A sliding door bolt needs a stop for its backward travel. It hangs under the flat bar and meets the end face of a fixed steel base. Datum: the bar's underside, on the stop's axis.

The bar has a blind, flat-bottomed hole from below, 7.9 mm across and 5 mm deep; nothing may stand out round its mouth except the stop itself. The bar's steel yields at 520 MPa. The base's top lies 2 mm below the datum, with a 0.4 mm rounded edge. The door is 8.35 mm below, and the bar can sink 0.4 mm towards it. On the way the stop passes through a 7 mm notch in a thin spring, which may sit 1.2 mm off centre.

A hand pulls with 300 N, but a snatched bolt can strike with well over 1 kN. It must not fall out in service, even if it works loose. Hidden, indoors; one to a bolt, 30,000 a year.

The notch leaves room for about 4.6 mm, so the pin is 4.5 mm across. It stands 4.5 mm proud, overlaps the base by 2.5 mm and stands 3.85 mm off the door, or 3.45 mm with the bar sunk.

At the outermost contact, 4.2 mm down, 300 N gives 300 x 4.2 / 8.95 = 141 MPa. Blows decide the material: 23MnB4 hardened to 36 HRC yields near 950 MPa, so the pin takes about 2 kN. A 0.8 mm radius eases its root.

The foot is 8 mm across and 4.8 mm long, knurled to bite the hole, and sits flush. Its width spreads the blow in the softer bar. It is longer than the gap between tip and door, so a loose pin still can't leave its hole.

Two plain steps with no undercut suit cold heading. Both ends have a 0.3 mm lead-in.

The part in CadQuery (millimetres):

```python
"""Stop pin. Hardened; its broad foot spreads the blow of opening in the bar. Origin: level with the bar's underside."""

import cadquery as cq

LEAD_IN = 0.3
PIN_FOOT_D = 8
PIN_FOOT_H = 4.8
PIN_D, PIN_L, PIN_ROOT_R = 4.5, 4.5, 0.8

pin = (
    cq.Workplane("XY")
    .circle(PIN_FOOT_D / 2)
    .extrude(PIN_FOOT_H)
    .faces("<Z")
    .workplane()
    .circle(PIN_D / 2)
    .extrude(PIN_L)
)
pin = (
    pin.edges("%CIRCLE")
    .edges(cq.selectors.RadiusNthSelector(0))
    .edges(">Z")
    .fillet(PIN_ROOT_R)
)
pin = pin.faces("<Z or >Z").edges().chamfer(LEAD_IN)

result = pin
```
